To tilt a small drone's camera from 20° up to 70° down, a toothed piece on the camera's trunnion is driven by a servo. The trunnion is 4 mm in diameter; its last 2.2 mm has a flat 1.4 mm from the axis, facing up when the camera is level. The nylon pinion has 24 teeth of module 0.5 and 20° pressure angle, is 1.4 mm wide, and turns on an axis 14.25 mm straight behind the trunnion's. It starts level with the flat's inner end. The servo stalls at 16 mN·m. Outboard, the nose's wall slopes in close to the teeth. 100,000 are needed a year, running dry.

Axis distance and pinion fix the wheel: 14.25 - 6 = 8.25 mm pitch radius, so 33 teeth. Only 90° of it ever meshes, which is 8.25 pitches, so 11 teeth are kept and the rest is cut away to save room in the nose. They sit mostly below the line to the pinion when the camera is level, because the camera tilts further down than up.

Acetal runs dry against nylon with little wear. At stall the tooth force is 16 / 6 = 2.7 N, about 10 MPa at the root of a 1.4 mm wide tooth. Teeth are thinned by 0.05 mm for backlash.

A hub 6.4 mm across and 2.4 mm long gives the bore its length. The bore is 0.06 mm under the trunnion, a press fit, and its flat carries the torque. Tips are bevelled by 0.4 mm outboard, where the wall slopes in. It is injection-moulded with a pin gate on the hub's end.

The model, in CadQuery:

```python
"""Tilt sector. In the XY plane, +x toward the pinion."""

import math
import cadquery as cq

TILT_RANGE = (-20, 70)
TRUNNION_D = 4
TRUNNION_FLAT = 1.4
MODULE = 0.5
SECTOR_TEETH = 33
TEETH_CUT = 11
GEAR_W = 1.4
SECTOR_HUB = 2.4
TIP_BEVEL = 0.4


def polar(r, angle, centre=(0, 0)):
    return centre[0] + r * math.cos(math.radians(angle)), centre[1] + r * math.sin(math.radians(angle))


def sector_of(start, end, z0, z1):
    """A wedge about z between two angles."""
    points = [(0, 0), *[polar(50, start + (end - start) * k / 4) for k in range(5)]]
    return cq.Workplane("XY", origin=(0, 0, z0)).polyline(points).close().extrude(z1 - z0)


def gear(teeth, first, count, width, backlash=0.1):
    """Involute teeth of 20 degrees on a root disc; the first is centred at that angle."""
    pitch_r, pressure = MODULE * teeth / 2, math.radians(20)
    base_r, root_r, tip_r = pitch_r * math.cos(pressure), pitch_r - 1.25 * MODULE, pitch_r + MODULE
    involute = lambda r: math.tan(a := math.acos(min(1, base_r / r))) - a
    half = lambda r: math.degrees((math.pi * MODULE - backlash) / (4 * pitch_r) + involute(pitch_r) - involute(r))
    radii = (max(base_r, root_r + 0.1), pitch_r, tip_r)
    flanks = [[polar(r, side * half(r)) for r in radii] for side in (-1, 1)]
    feet = [polar(root_r - 0.2, side * (half(radii[0]) + 0.6)) for side in (-1, 1)]
    tooth = (
        cq.Workplane("XY")
        .moveTo(*flanks[0][0])
        .threePointArc(flanks[0][1], flanks[0][2])
        .lineTo(*flanks[1][2])
        .threePointArc(flanks[1][1], flanks[1][0])
        .lineTo(*feet[1])
        .lineTo(*feet[0])
        .close()
        .extrude(width)
    )
    wheel = cq.Workplane("XY").circle(root_r).extrude(width)
    for k in range(count):
        wheel = wheel.union(tooth.rotate((0, 0, 0), (0, 0, 1), first + 360 * k / teeth))
    return wheel


def keyed_bore(d, flat, depth):
    x = math.sqrt((d / 2) ** 2 - flat**2)
    return cq.Workplane("XY").moveTo(-x, flat).threePointArc((0, -d / 2), (x, flat)).close().extrude(depth)


step = 360 / SECTOR_TEETH
first = -step * round(sum(TILT_RANGE) / 2 / step + (TEETH_CUT - 1) / 2)
start, end = first - step / 2, first + step * (TEETH_CUT - 0.5)

bevel_r = MODULE * (SECTOR_TEETH + 2) / 2 + GEAR_W - TIP_BEVEL
tip_cone = cq.Workplane(obj=cq.Solid.makeCone(bevel_r, bevel_r - GEAR_W, GEAR_W))

bore_r = TRUNNION_D / 2 + 0.1
result = (
    gear(SECTOR_TEETH, first, TEETH_CUT, GEAR_W)
    .intersect(sector_of(start, end, -1, 3))
    .intersect(tip_cone)  # the tips clear the nose's sloping wall
    .union(cq.Workplane("XY").circle(TRUNNION_D / 2 + 1.2).extrude(SECTOR_HUB))
    .cut(keyed_bore(TRUNNION_D - 0.06, TRUNNION_FLAT - 0.02, SECTOR_HUB))
    .edges(cq.selectors.BoxSelector((-bore_r, -bore_r, -0.1), (bore_r, bore_r, 0.1), boundingbox=True))
    .chamfer(0.3)
)
```
